Between the bowed window of a robot's face and the flat display behind it lies a wedge-shaped gap, through which people would see the display's edges. This part fills the gap and frames the picture. The window bows about an upright axis; its inner face has a radius of 198.5 mm and lies, at the middle, 4.5 mm ahead of the plane where this part ends. The display's glass is 0.7 mm behind that plane, with a squeezed foam cushion between. Its lit area is 57.6 × 43.2 mm, centred on the face. Both the part and the window sit in an opening 75.6 × 54.1 mm, with sides curved to a radius of 260 mm and corners of 10.3 mm. The part is glued to a ledge at the foot of this opening, which backs 5.5 mm of it on the robot's right and at most 1.45 mm above and below. On the left there is no ledge, because the display's pocket reaches as far as the opening. It holds the window when fingers press on it. Twenty are made a year.

One face is flat and the other bulges to fill the window's curve, so sheet won't do. I print it in black PA12 powder, lying on its flat back; black swallows stray light from the display.

The outline is 75 × 53.5 mm, which leaves 0.3 mm of play in the opening. The front follows the 198.5 mm radius, so the window is glued down and backed all round. On the robot's left, though, only foam and the display's glass lie behind the frame itself, and a finger that presses there would load the glass. So before the display goes in, I roughen the frame's edge and the shell's wall along that side to bare PA12, fill the 0.3 mm gap between them with epoxy and wipe it flush at the back, and at the front too, where the window must still seat. Over 32 × 0.9 mm, a press of 30 N then makes a shear of about 1 N/mm², which epoxy bears on PA12. The thickness falls from 4.5 mm at the middle of the top and bottom bars to 0.9 mm at the sides.

At the back the opening is 59 × 44.5 mm, about 0.7 mm outside the lit area on each side. That hides the glass's border but for this narrow strip, and still allows for a slightly misplaced display. Toward the front it flares, by 37° at the sides and 14° above and below, so that people who sit to one side see the whole picture.

The model, in build123d:

```python
"""Face mask. The black frame between the bowed window and the flat display

It looks toward -y, with z up. Its flat back lies on y = -35, and x = z = 0 is the middle of the face.
"""

from build123d import *

SIDES = (1, -1)  # left, right
WINDOW_W, WINDOW_H, WINDOW_EDGE_R, WINDOW_CORNER_R = 75, 53.5, 260, 10
WINDOW_Y = -41
WINDOW_BOW_R = 200
WINDOW_T = 1.5
MASK_Y = -35
MASK_OPEN, MASK_BEVEL = (59, 44.5), (9, 3)  # round the lit area of 57.6 x 43.2


def across_head(y):
    """A sketch plane square to the line of sight, whose normal points forward."""
    return Plane.XZ.offset(-y)


def window_outline(grow=0, width=WINDOW_W):
    """The face: four shallow arcs with round corners."""
    r = WINDOW_EDGE_R
    with BuildSketch(mode=Mode.PRIVATE) as outline:
        Rectangle(2 * width, 2 * WINDOW_H)
        for centre in [*[(side * (r - width / 2), 0) for side in SIDES], *[(0, side * (r - WINDOW_H / 2)) for side in SIDES]]:
            with Locations(centre):
                Circle(r + grow, mode=Mode.INTERSECT)
        corners = [v for v in outline.vertices() if min(abs(v.X), abs(v.Y)) > WINDOW_CORNER_R]
        fillet(corners, WINDOW_CORNER_R + grow)
    return outline.sketch


with BuildPart() as mask:
    with BuildSketch(across_head(MASK_Y)):
        add(window_outline())  # no ledge backs its left side (+x), so epoxy fills the gap to the shell there
    extrude(amount=MASK_Y - WINDOW_Y)
    with Locations((0, WINDOW_Y + WINDOW_BOW_R)):
        Cylinder(WINDOW_BOW_R - WINDOW_T, 2 * WINDOW_H, mode=Mode.INTERSECT)
    with BuildSketch(across_head(MASK_Y)):
        RectangleRounded(*MASK_OPEN, 1)
    with BuildSketch(across_head(WINDOW_Y)):
        RectangleRounded(MASK_OPEN[0] + MASK_BEVEL[0], MASK_OPEN[1] + MASK_BEVEL[1], 3)
    loft(mode=Mode.SUBTRACT)

result = mask.part
```
